- Holds a foot or plate to the underside of an aluminium rail, which has two slots.
- Slot: mouth 5.6 mm, inside 8.6 mm wide and 6 mm high, lips 2 mm thick. It is open at the rail's end, where the nut slides in.
- Two M5 screws in each slot, 40 mm apart, reach 5.3 mm past the lips' inner faces.
- The plate or foot covers at least 66 mm of slot.
- It hangs loosely from the foot or plate while it is slid in, and must not turn in tightening.
- Lift of up to 75 N on four screws, plus their own clamping force.
- Indoors; 1,800 a year.

One bar with both threads serves better than two single nuts: it keeps the 40 mm spacing by itself and slides in as one piece. At 8 mm wide in an 8.6 mm slot it can't turn, and it overlaps each lip by 1.2 mm.

The lift is only about 19 N a screw, so the clamping force decides. Steel takes repeated tightening better than the rail's aluminium would, and 5 mm of thread is one screw diameter. The screws reach 5.3 mm, so every turn is used. The slot is 6 mm high, which leaves 1 mm above the nut for sliding.

Bright flat bar of 8 x 5 mm can be bought to size. The nut is sawn off at 52 mm, which leaves 6 mm beyond each thread's centre, then drilled and tapped in a jig, and zinc plated against rust.

The part in CadQuery (millimetres):

```python
"""Slot nut."""

import cadquery as cq

NUT_L, NUT_W, NUT_T, NUT_PITCH = 52, 8, 5, 40

NUT_THREADS = [(-NUT_PITCH / 2, 0), (NUT_PITCH / 2, 0)]

result = (
    cq.Workplane("XY")
    .box(NUT_L, NUT_W, NUT_T, centered=(True, True, False))
    .faces(">Z")
    .workplane(origin=(0, 0, NUT_T))
    .pushPoints(NUT_THREADS)
    .hole(5)
)
```
